Each LED in a light panel needs a lens that narrows its light to a beam of about 30°. The lenses come in clusters, and you're designing one.

Datum: the middle LED of the cluster. LEDs sit in three columns, 26.5 mm apart, and five rows, 22.5 apart. The middle place of the top row is empty; a 5.4 mm pillar stands there. The steel face is 1 mm thick, with an 18 mm hole in front of each LED, and its inside is 9 mm from the board. The LEDs' domes are 2.4 high. A screw head, 2.4 high, may stand on the board one row below the middle, 13.25 to either side.

No glue or screws. A finger pressing on a lens must not load the LED. 96,000 a year, in dry rooms, with warm air behind.

At 96,000 a year, injection moulding in a polished tool is the obvious route, and acrylic gives the clarity. Fourteen lenses hang on two spines, with short necks between.

Each lens is a collimator. A tip in the well over the LED gathers the middle rays, and a wall of two cones, from 7.4 mm at the nose over 11.4 to 17.2 at the face, reflects the wide ones forward. The beam must be measured on the first shots.

The lens fills its hole with 0.4 mm to spare all round, and the bars stop it falling out. Its nose ends 0.4 short of filling the gap to the board. Pressed in, it lands on the board while the well still clears the dome by 0.6.

Thick acrylic sinks as it cools. A 2 mm deep core in the front leaves 4.6 at each lens's centre, and bars 4 thick keep feeding it. They also pass over the screw heads.

CAD program (FreeCAD, mm):

```python
"""Lens plate. 14 collimators on thick bars, trapped between the face, in whose holes they stand, and the board.
The tip in each well gathers the middle rays, and the cones' wall reflects the wide ones forward.
The origin is on the middle LED's axis, where the bars rest on the inside of the face; z runs from there to the board."""

import math

import FreeCAD as App
import Part
from FreeCAD import Vector

SHEET = 1
COLUMN_PITCH = 26.5
ROW_PITCH = 22.5
LENS_D = 17.2
POST_L, PLATE_PLAY = 10, 0.4  # the board bears on the steel standoffs, and no screw squeezes the acrylic
BAR_W, BAR_T, NECK, DRAFT = 6, 4, 9, 2  # bars nearly as thick as the lenses feed them while they set
NOSE_D, KNEE_D, KNEE_H = 7.4, 11.4, 3  # the reflecting wall is two cones, from the nose right up to the face, for a 30 degree beam
WELL_D, WELL_DEPTH, WELL_TIP = 6.4, 4.5, 1.5  # with its nose on the board, a lens clears the LED's dome by 0.6
EYE_D, EYE_DEPTH = 6.4, 2  # cores out each lens from the front


def bar(x, y, length, width):
    """A drafted bar, length along x and width along y, centred on x, y and standing on z = 0."""
    a, b = length / 2, width / 2
    inset = BAR_T * math.tan(math.radians(DRAFT))
    solid = Part.makeWedge(-a, 0, -b, -b + inset, -a + inset, a, BAR_T, b, b - inset, a - inset)
    solid.rotate(Vector(0, 0, 0), Vector(1, 0, 0), 90)  # a wedge narrows along y
    solid.translate(Vector(x, y, 0))
    return solid


nose, end = POST_L - SHEET - PLATE_PLAY, 2 * ROW_PITCH
places = [(c * COLUMN_PITCH, r * ROW_PITCH) for c in (-1, 0, 1) for r in range(-2, 3) if (c, r) != (0, 2)]
profile = [(0, EYE_DEPTH - SHEET), (EYE_D / 2 - 0.2, EYE_DEPTH - SHEET), (EYE_D / 2, -SHEET), (LENS_D / 2 - 0.1, -SHEET), (LENS_D / 2, 0),
           (KNEE_D / 2, nose - KNEE_H), (NOSE_D / 2, nose), (WELL_D / 2, nose), (WELL_D / 2 - 0.1, nose - WELL_DEPTH),
           (0, nose - WELL_DEPTH + WELL_TIP)]
outline = Part.makePolygon([Vector(r, 0, z) for r, z in profile + profile[:1]])
lens = Part.Face(outline).revolve(Vector(0, 0, 0), Vector(0, 0, 1), 360)

# two spines, which run out to the gates
beyond = Part.makeBox(100, 10, 100, Vector(-50, -end - LENS_D / 2 - 10, -50))
spines = [
    bar(s * COLUMN_PITCH / 2, BAR_W / 2 + 1 - LENS_D / 2, BAR_W, 2 * end + LENS_D).cut(beyond)
    for s in (-1, 1)
]
# a neck to each outer lens; the middle ones join both spines
necks = [
    bar(x + s * NECK, y, COLUMN_PITCH - 2 * NECK, BAR_W)
    for s in (-1, 1)
    for x, y in places
    if s * x <= 0
]
lenses = [lens.translated(Vector(x, y, 0)) for x, y in places]

result = spines[0].multiFuse(spines[1:] + necks + lenses).removeSplitter()
Part.show(result)
```
